- Need: if a child holds a leg of a walking toy, the drive has to slip at about 50 mN·m, in either direction, and catch again by itself.
- The hub turns with a steel shaft, 3 mm in diameter and knurled, which steps up to 3.6 mm. That step is the datum, 0.
- An acetal gear runs free on the 3.6 mm side, with its face at 0. Its face can be formed to suit the hub, out to a radius of 8 mm.
- A spring presses the gear toward the hub with 8 N, rising by 3.3 N for each millimetre that the gear backs off.
- Room on the hub's side: 8 mm in radius, and 8.8 mm along the shaft to the next bearing.
- Speed 80 rpm; light grease; room temperature.
- Yearly need: 200,000.

A flat friction face would need far more than 8 N for this torque, so I use ridges that the gear has to climb. Six radial ridges, 0.5 mm high with 45° flanks, stand between radii of 2.8 and 4.5 mm. At their crests the spring gives 8 + 0.5 × 3.3 = 9.7 N. With a greased friction of 0.15, the gear climbs at 9.7 × tan 53.5° = 13 N. At a mean radius of 3.65 mm that is 48 mN·m. Equal flanks make it slip alike both ways. Friction varies with grease and wear, so the torque needs a test.

The gear backs off by only 0.5 mm, and catches again at the next ridge once the leg is free.

Greased acetal stands a rare slip on acetal, and a moulding gives the ridges for nothing. A flange 9.2 mm across and 1.3 thick carries them. Behind it a hub of 5.6 mm makes the press fit 4.5 mm long, in a 2.94 mm bore over the knurl. It is pushed home until it meets the shaft's step, which sets the spring's length without adjustment.

The part in build123d (millimetres):

```python
"""Clutch hub. It is pressed home against the step of the gear's seat. That step, the brief's 0, lies at Z = -1.8 here, and the gear is on its +Z side."""

import math
from build123d import *

HUB_D = 4.2
WALK_WHEEL = (-1.8, 1.2)
CRANKSHAFT_D = 3
CLUTCH_D, CLUTCH_FLANGE, CLUTCH_HUB = 9.2, 1.3, (5.6, 4.5)  # (diameter, length)
RIDGES, RIDGE_H, RIDGE_R = 6, 0.5, (2.8, 4.5)
DRAFT = 1
RIB_DRAFT = 0.6
DOWN = (Align.CENTER, Align.CENTER, Align.MAX)


def post(at, root, tip, d, draft=DRAFT):
    """A round post along Y at (x, z), from y = root to y = tip, where it is d across."""
    plane, length = Plane((at[0], root, at[1]), z_dir=(0, tip - root, 0)), abs(tip - root)
    if not draft:
        return Solid.make_cylinder(d / 2, length, plane)
    return Solid.make_cone(d / 2 + length * math.tan(math.radians(draft)), d / 2, length, plane)


def hub(root, tip, d=HUB_D, draft=RIB_DRAFT):
    """A drafted hub along Z."""
    return Rot(90, 0, 0) * post((0, 0), root, tip, d, draft)


def axle_hole(z0, z1, d, blind=False):
    """A bore along Z with a lead-in at each open end."""
    r, lead = d / 2, 0.2
    outline = [(0, z0), (r + lead, z0), (r, z0 + lead), *([(r, z1)] if blind else [(r, z1 - lead), (r + lead, z1)]), (0, z1)]
    return Solid.revolve(Face(Wire.make_polygon([(x, 0, z) for x, z in outline])), 360, Axis.Z)


def clutch_ridges(sink=0.0):
    """Radial ridges with flanks at 45 degrees, on the face that the walk gear lies on; sink: the grooves that take them."""
    inner, outer = RIDGE_R[0] - sink, RIDGE_R[1] + sink
    with BuildPart(mode=Mode.PRIVATE) as ridge:
        with BuildSketch(Plane.YZ.offset(inner)), Locations((0, WALK_WHEEL[0])):
            Trapezoid(2 * RIDGE_H + 0.4, RIDGE_H + sink, 45, align=(Align.CENTER, Align.MIN))
        extrude(amount=outer - inner)
    return [place * ridge.part for place in PolarLocations(0, RIDGES)]


face, (hub_d, length) = WALK_WHEEL[0], CLUTCH_HUB
with BuildPart() as clutch:
    with Locations((0, 0, face)):
        Cylinder(CLUTCH_D / 2, CLUTCH_FLANGE, align=DOWN)
    add(hub(face - CLUTCH_FLANGE, face - length, hub_d))
    add(clutch_ridges())
    add(axle_hole(face - length, face, CRANKSHAFT_D - 0.06), mode=Mode.SUBTRACT)

result = clutch.part
```
